A small floor robot needs a front edge that meets walls before its wheels do. x runs forward from the axle, y to the left, z up from the floor.

- It sits under the chassis, a 4 mm plate with its underside at z 18, its nose at x 73 and a half width of 60. The plate has 3.4 mm holes at (66, ±25).
- The tyres are 80 mm across, centred on x 0, z 40, from y ±75 to ±102.
- A buzzer's M2 × 10 screw comes down at (62, −42) from z 24 and must find hold here.
- Two cable ties, 2.5 × 1 mm, pass down at (67, ±7.4) and return behind the part.
- Only the ties may hang below it; keep 12 mm off the floor.
- Stalled wheels push with 22 N, at worst on one corner.
- Dry classrooms. 20 a year, one per robot.

I cut this from 4 mm acrylic by laser, 34 × 203 mm, which needs no tool at 20 a year. The front edge stands at x 84, 11 mm ahead of the chassis. The 50 mm corners still leave its ends at x 52 and y ±101.5, almost level with the tyres' outer sides, and the tyres reach no further than x 40. The rear edge at x 50 clears the tread by 14.6 mm.

A push of 22 N on a corner acts about 75 mm from the nearer chassis hole. That is 1.7 N m on a section 34 mm deep, or about 2 MPa. A hard knock is still to be tested, as acrylic is brittle.

Nuts would hang below, so the plate itself is tapped: M3 at (66, ±25) and M2 for the buzzer. 4 mm gives eight and ten threads. The underside lies at z 14. Two plain 3.4 mm holes let the ties through.

The model, in build123d:

```python
"""Front lip. Tapped M3 and M2, so that no screw stands out below it. Here z = 0 is its underside, 14 mm above the floor."""

from build123d import *

M3_CLEAR = 3.4
PLATE = 4
LIP_REAR, LIP_FRONT, LIP_HALF, LIP_R = 50, 84, 105, 50
LIP_SCREWS = [(66, -25), (66, 25)]
CELL_STEP = 14.8
TIE_Y = (-CELL_STEP / 2, CELL_STEP / 2)
TIE_X = (28.8, 67)
BUZZER_AT = (62, -56)
BUZZER_EARS = 28
BUZZER_SCREW = (BUZZER_AT[0], BUZZER_AT[1] + BUZZER_EARS / 2)

with BuildPart() as lip:
    with BuildSketch() as plan:
        with Locations((LIP_FRONT, 0)):
            RectangleRounded(3 * LIP_R, 2 * LIP_HALF, LIP_R, align=(Align.MAX, Align.CENTER))
        with Locations((LIP_REAR, 0)):
            Rectangle(LIP_R, 3 * LIP_HALF, align=(Align.MIN, Align.CENTER), mode=Mode.INTERSECT)
        fillet(plan.vertices().group_by(Axis.X)[0], 2)
        with Locations(*[(TIE_X[1], y) for y in TIE_Y]):
            Circle(M3_CLEAR / 2, mode=Mode.SUBTRACT)
    extrude(amount=PLATE)
    with Locations(*LIP_SCREWS):
        Hole(1.5)
    with Locations(BUZZER_SCREW):
        Hole(1)

result = lip.part
```
